In a servo motor's encoder, a detector on a circuit board reads a glass disc that spins below it. The piece wanted here holds the board at the right height and in line with the shaft, in air of 90 °C.

Heights count from the face of the aluminium plate that it stands on. The plate has a round recess, 43 across and 1.6 deep, centred on the shaft, and three M3 threads at radius 24.5, at 35, 145 and 270°. The disc is 36 across and its code faces up at 5.6. The board's underside belongs at 8.3. The board is 58 across, with 3.4 holes over the threads, a 1.65 hole at radius 20.4 and 0°, and a slot 1.65 x 2.3 opposite. Long screws may pass through board and carrier into the plate. 20,000 a year.

What matters is that the board stays put as the motor warms up. PPS with 40% glass grows only about 0.02 mm over the 8.3 height and creeps little at 90 °C, and it can be moulded to its final shape in one shot.

The carrier is a ring with a bore of about 38.6, which leaves the 36 mm disc 1.3 all round. Below the plate's face a pilot, 42.85 across and 1.4 deep, centres it in the recess. The recess is 1.6 deep, so the carrier stands on the face by its three bosses and not on the recess's floor.

Three bosses, 7 wide, carry the screws straight down from board to plate. Their uneven angles let it go on one way only. Two 1.5 pegs on top place the board: one in the hole, the other in the slot, which forgives small errors in their spacing.

The boss at 270° has a small flat, where the mould's gate sits.

The part in CadQuery (millimetres):

```python
"""Board carrier."""

import cadquery as cq
from math import cos, radians, sin

LEAD_IN = 0.3
M2_5 = 2.5
M3 = 3
M4 = 4
CLEAR = {M2_5: 2.9, M3: 3.4, M4: 4.5}
PEG_D = 1.5
PEG_L = 2.4
CARRIER_D, CARRIER_BORE, CARRIER_H, CARRIER_PILOT, CARRIER_PLAY = 43, 38.6, 8.3, 1.4, 0.15
CARRIER_R, CARRIER_ANGLES, CARRIER_BOSS_D = 24.5, (35, 145, 270), 7  # uneven, so that it fits one way only
CARRIER_PEG_R, CARRIER_PEG_ANGLES, GATE_LAND = 20.4, (0, 180), 27.8


def polar(r, angle):
    return r * cos(radians(angle)), r * sin(radians(angle))


CARRIER_HOLES = [polar(CARRIER_R, a) for a in CARRIER_ANGLES]
CARRIER_PEGS = [polar(CARRIER_PEG_R, a) for a in CARRIER_PEG_ANGLES]


def level(z):
    return cq.Workplane("XY", origin=(0, 0, z))


part = level(0).circle((CARRIER_D - CARRIER_PLAY) / 2).extrude(CARRIER_H, taper=1)
for angle in CARRIER_ANGLES:
    boss = (
        level(0)
        .pushPoints([polar(CARRIER_R - CARRIER_BOSS_D / 2, angle)])
        .slot2D(2 * CARRIER_BOSS_D, CARRIER_BOSS_D, angle)
        .extrude(CARRIER_H, taper=1)
    )
    part = part.union(boss)

gate = cq.Workplane("XZ", origin=(0, -GATE_LAND, 0)).rect(CARRIER_D, CARRIER_D).extrude(CARRIER_BOSS_D)
pilot = (
    level(0)
    .circle((CARRIER_D - CARRIER_PLAY) / 2)
    .extrude(-CARRIER_PILOT)
    .faces("<Z")
    .edges()
    .chamfer(LEAD_IN)
)
bore = level(-CARRIER_PILOT).circle((CARRIER_BORE + 0.3) / 2).extrude(CARRIER_H + CARRIER_PILOT, taper=1)
holes = level(0).pushPoints(CARRIER_HOLES).circle((CLEAR[M3] + 0.2) / 2).extrude(CARRIER_H, taper=0.7)
pegs = (
    level(CARRIER_H)
    .pushPoints(CARRIER_PEGS)
    .circle(PEG_D / 2)
    .extrude(PEG_L)
    .faces(">Z")
    .edges()
    .chamfer(LEAD_IN)
)

result = part.cut(gate).union(pilot).cut(bore).cut(holes).union(pegs)
```
